In a toy drone, a flat pouch cell lies between a deck above and a screwed cover below. Something must stop it rattling. Datum: the centre of the cell's lower face; mm.

- Cell: 17 x 32, 6.3 g; its lower face is flat over a width of 13.
- Cover: a flat floor 1.4 below the cell. Air slots in it begin 5.75 behind the datum and 7.25 ahead of it, and must stay open.
- The cell's thickness varies a little and grows with age; it must not be pressed hard or at a point.
- It must stay with the cell while the cover is fitted by hand, and hold it through a 1 m drop.
- 200,000 a year.

A rigid rib on the cover would press on one line of the pouch and could not follow its swelling. A soft pad can, so I cut one from self-adhesive EVA foam. It sticks to the cell and stays there while the cover goes on.

It is 2 mm thick in a 1.4 mm gap, so it is squeezed by 30%. That keeps it in contact with a slightly thin cell and leaves it room to give as the cell swells.

At 10 x 10 mm it stays on the flat part of the pouch and ends 0.75 mm short of the nearest air slot. The 2 mm corner radii leave no sharp corner to lift and peel. A steel-rule die cuts the outline in one stroke from strip.

The model, in build123d:

```python
"""Foam pad, drawn unsqueezed. Z = 0 is its lower face, toward the cover; the centre of its upper face, at Z = 2, sticks to the cell at the brief's datum."""

import functools
from build123d import *

PAD_SIZE, PAD_CORNER = (10, 10, 2), 2  # squeezed 30%, it holds the cell against the deck


@functools.cache
def make_foam_pad():
    with BuildPart() as pad:
        with BuildSketch():
            RectangleRounded(*PAD_SIZE[:2], PAD_CORNER)
        extrude(amount=PAD_SIZE[2])
    return pad.part


result = make_foam_pad()
```
